Please design the small gear that turns a welding positioner's spindle. It drives a soft steel spur gear with 75 teeth, module 2, pressure angle 20° and 20 mm face, at 100 mm centres. The ratio must be 3:1.

It sits on a gearbox shaft of 15 mm diameter that projects 34 mm from a shoulder. Measured from that shoulder, the big gear's teeth lie between 13 and 33 mm. The shaft has a 5 x 5 mm key, 28 mm long, standing 2 mm proud, between 2 and 30 mm from the shoulder. On assembly the pinion passes through a 60 mm hole.

It transmits 10 N m continuously and 18 N m at peak, in both directions, at up to 15 rpm. It must not creep along the shaft. Lubrication is grease, applied at service. We make 150 machines a year with one each.

The ratio gives 25 teeth of module 2: 50 mm pitch diameter and 54 mm over the tips, so it passes the 60 mm hole. At 18 N m the tooth force is 18/0.025 = 720 N. Over a 20 mm face that bends the teeth with about 53 MPa, which is easy for C45.

Wear matters more. Each pinion tooth meshes three times as often as one on the big gear, so the hobbed teeth are induction hardened. The bore is ground afterwards, as hardening may move it.

The face is 22 mm wide, from 12 to 34 mm, and overlaps the mating teeth by 1 mm at each end. A hub, 36 mm across and 12 mm long, fills the space to the shoulder. It holds two M6 set screws at right angles, one on the key and one on the shaft. The key's side sees 2.4 kN, about 52 MPa.

The model, in CadQuery:

```python
"""Pinion."""

import math
import cadquery as cq

LEAD_IN = 0.5
MODULE = 2
PINION_TEETH = 25
BACKLASH = 0.1
SET_SCREW_Z = 6
PINION_FACE = 22
PINION_HUB_D = 36
PINION_HUB_L = 12
SHAFT_D = 15
SHAFT_KEY = (5, 5, 28)
SHAFT_KEY_SINK = 3
KEY_ROOM, KEYWAY_R = 0.5, 0.5


def polar(radius, angle):
    return radius * math.cos(math.radians(angle)), radius * math.sin(math.radians(angle))


def half_section(points):
    """The half section of a round piece, from (diameter, z) points."""
    return cq.Workplane("XZ").polyline([(d / 2, z) for d, z in points]).close()


def involute_wheel(teeth, z):
    """Spur teeth of 20 degrees, with a tooth on +x."""
    pitch, pressure = MODULE * teeth / 2, math.radians(20)
    base, tip, root = pitch * math.cos(pressure), pitch + MODULE, pitch - 1.25 * MODULE
    involute = lambda a: math.tan(a) - a
    half = lambda r: math.degrees((math.pi * MODULE / 2 - BACKLASH) / (2 * pitch) + involute(pressure) - involute(math.acos(min(base / r, 1))))
    start = max(base, root)
    middle = (start + tip) / 2
    step = 360 / teeth
    wheel = cq.Workplane("XY", origin=(0, 0, z)).moveTo(*polar(root, -half(start)))
    for k in range(teeth):
        mid = 360 * k / teeth
        if start > root:
            wheel = wheel.lineTo(*polar(start, mid - half(start)))
        wheel = (
            wheel.threePointArc(polar(middle, mid - half(middle)), polar(tip, mid - half(tip)))
            .threePointArc(polar(tip, mid), polar(tip, mid + half(tip)))
            .threePointArc(polar(middle, mid + half(middle)), polar(start, mid + half(start)))
        )
        if start > root:
            wheel = wheel.lineTo(*polar(root, mid + half(start)))
        wheel = wheel.threePointArc(polar(root, mid + step / 2), polar(root, mid + step - half(start)))
    return wheel.close()


def keyway_top(bore, key, sink):
    return bore / 2 - sink + key[1] + KEY_ROOM


def hub_keyway(bore, key, sink):
    top = keyway_top(bore, key, sink)
    keyway = cq.Sketch().rect(top, key[0]).vertices().fillet(KEYWAY_R)
    return cq.Workplane("XY", origin=(top / 2, 0, 0)).placeSketch(keyway)


PINION_BLANK = (SHAFT_D, PINION_HUB_D, PINION_HUB_L, PINION_FACE)
SET_SCREW_ANGLES = (0, 90)


def chamfered_bore(bore, length):
    return [(bore + 2 * LEAD_IN, 0), (bore, LEAD_IN), (bore, length - LEAD_IN), (bore + 2 * LEAD_IN, length)]


def hub_steps(across, length):
    """A lead-in at the hub's end, and a bevel at its root."""
    return [(across - 2 * LEAD_IN, 0), (across, LEAD_IN), (across, length - 1.5), (across + 3, length)]


blank = PINION_BLANK
teeth = PINION_TEETH
key = SHAFT_KEY
sink = SHAFT_KEY_SINK

bore, hub_d, hub_l, face = blank
wheel = (
    half_section([(0, 0), *hub_steps(hub_d, hub_l), (0, hub_l)])
    .revolve(360, (0, 0, 0), (0, 1, 0))
    .union(involute_wheel(teeth, hub_l).extrude(face))
    .cut(
        half_section([(0, 0), *chamfered_bore(bore, hub_l + face), (0, hub_l + face)])
        .revolve(360, (0, 0, 0), (0, 1, 0))
    )
    .cut(hub_keyway(bore, key, sink).extrude(hub_l + face))
)
for a in SET_SCREW_ANGLES:
    facing = cq.Plane(origin=(*polar(hub_d / 2, a), SET_SCREW_Z), xDir=(0, 0, 1), normal=(*polar(1, a), 0))
    wheel = wheel.cut(cq.Workplane(facing).circle(6 / 2).extrude(-hub_d / 2))

result = wheel
```
